We need the left end of a bakery machine's cabinet. A belt conveyor sticks out through it and hangs on it. The cabinet is 516 mm deep. Measure from the end face, the front face and the floor.

The other cabinet walls join on front and rear along a sloping line, 165 mm from the end at height 80 and 337 mm at height 826. The skirt ends at 80.

The conveyor lies at height 728 on a rail welded inside the end wall. It fills the depth from 48 to 423 mm, screw heads included, and is open above. A 20 mm bar through front and rear walls, 196 mm from the end at height 782, holds its tail down. Allow 50 kg with its centre 300 mm outside the wall; rail and bar are 189 mm apart.

A chain guard inside the rear wall takes M6 screws 43 and 303 mm from the end, height 808. The front edge, at 830, is within reach of hands. Washed daily; 100 a year.

One sheet of 2 mm stainless 304, laser cut and folded into a U, makes the end wall and both flanks, so no weld lies on the two outer corners. The inside radius is 2.5 mm. The flanks are cut along the sloping joint.

The end wall has an opening from 46 to 430 mm deep and from height 728 up to its top edge. The conveyor can be lowered into it, with 2 mm free in front and 7 mm behind.

The conveyor tips about the rail, 7 mm inside the wall, and pulls the bar up by 490 N × 307 / 189 = 796 N. The conveyor's middle lies 232 mm from the front, so the front flank takes the most, 796 × 284 / 516 = 438 N. On 20 × 2 mm of sheet that is about 11 MPa, so the 20.5 mm holes need no bosses. The guard's screws pass 6.6 mm holes.

Apart from the 18 mm next to the corner, the front wall's top edge is turned in by 15 mm, which stiffens it and keeps the raw edge away from the user's hands. At the corner the lip leaves a laser-cut edge within reach, along those 18 mm and the first 46 mm of the end wall. The end wall's top edge behind the opening and the whole top edge of the rear wall have no lip either, and hands meet them at the daily wash. So all these edges, the lip's free edges and the sides of the opening are rounded to 0.5 mm on the flat blank, before it is folded.

The part in FreeCAD (millimetres):

```python
"""Nose. The end face is at x = -963, the front face at y = 0 and the floor at z = 0."""

import math

import FreeCAD as App
import Part
from FreeCAD import Vector

BEND_R = {1: 1, 1.5: 1.6, 2: 2.5, 3: 4, 8: 13}
T = 2
LENGTH = 963
DEPTH = 516
SKIRT_Z = 80
NOSE_Z = 830
SEAM_X = -798
SEAM_ANGLE = 13
BED_Y = 232
BED_W = 368
BED_Z = 792
BED_H = 64
NEAR = BED_Y - BED_W / 2
FAR = BED_Y + BED_W / 2
HANGER = (-767, 782)
HANGER_D = 20
GUARD_SCREWS = [(x, 808) for x in (-920, -660)]

zone = BEND_R[T] + T
wall_top = NOSE_Z - zone
seam_top = SEAM_X + (wall_top - SKIRT_Z) * math.tan(math.radians(SEAM_ANGLE))


def upright_edges(shape, x):
    """Vertical edges of the shape at the given x."""
    return [
        e
        for e in shape.Edges
        if all(abs(v.X - x) < 1e-4 for v in e.Vertexes)
        and abs(e.Vertexes[0].Z - e.Vertexes[-1].Z) > 1
    ]


# Front, end and back walls, cut off along the sloping seam
cavity = Part.makeBox(LENGTH, DEPTH - 2 * T, NOSE_Z - SKIRT_Z, Vector(T - LENGTH, T, SKIRT_Z))
cavity = cavity.makeFillet(BEND_R[T], upright_edges(cavity, T - LENGTH))
outline = Part.makePolygon([
    Vector(-LENGTH, 0, SKIRT_Z),
    Vector(SEAM_X, 0, SKIRT_Z),
    Vector(seam_top, 0, wall_top),
    Vector(-LENGTH, 0, wall_top),
    Vector(-LENGTH, 0, SKIRT_Z),
])
walls = Part.Face(outline).extrude(Vector(0, DEPTH, 0))
walls = walls.makeFillet(zone, upright_edges(walls, -LENGTH)).cut(cavity)

# Lip bent inwards along the top of the front wall
lip_x = 18 - LENGTH
bend_centre = Vector(lip_x, zone, wall_top)
bend_mid = Vector(0, -math.sqrt(0.5), math.sqrt(0.5))
p1 = Vector(lip_x, 0, NOSE_Z - 10)
p2 = Vector(lip_x, 0, wall_top)
p3 = Vector(lip_x, zone, NOSE_Z)
p4 = Vector(lip_x, 15, NOSE_Z)
p5 = Vector(lip_x, 15, NOSE_Z - T)
p6 = Vector(lip_x, zone, NOSE_Z - T)
p7 = Vector(lip_x, T, wall_top)
p8 = Vector(lip_x, T, NOSE_Z - 10)
profile = Part.Wire([
    Part.makeLine(p1, p2),
    Part.Arc(p2, bend_centre + bend_mid * zone, p3).toShape(),
    Part.makeLine(p3, p4),
    Part.makeLine(p4, p5),
    Part.makeLine(p5, p6),
    Part.Arc(p6, bend_centre + bend_mid * BEND_R[T], p7).toShape(),
    Part.makeLine(p7, p8),
    Part.makeLine(p8, p1),
])
lip = Part.Face(profile).extrude(Vector(316, 0, 0))

# Opening for the bed in the end wall
bed_opening = Part.makeBox(
    T, FAR - NEAR + 16, NOSE_Z - BED_Z + BED_H, Vector(-LENGTH, NEAR - 2, BED_Z - BED_H)
)

# Hanger holes through both walls, guard screws through the back one
hanger_holes = Part.makeCylinder(
    (HANGER_D + 0.5) / 2, DEPTH, Vector(HANGER[0], 0, HANGER[1]), Vector(0, 1, 0)
)
screw_holes = [
    Part.makeCylinder(6.6 / 2, T, Vector(x, DEPTH, z), Vector(0, -1, 0)) for x, z in GUARD_SCREWS
]

# Not modelled: top edges, the lip's free edges and the opening's sides are rounded to 0.5 mm before folding
result = walls.fuse(lip).removeSplitter()
for tool in [bed_opening, hanger_holes] + screw_holes:
    result = result.cut(tool)
result = result.removeSplitter()
Part.show(result)
```
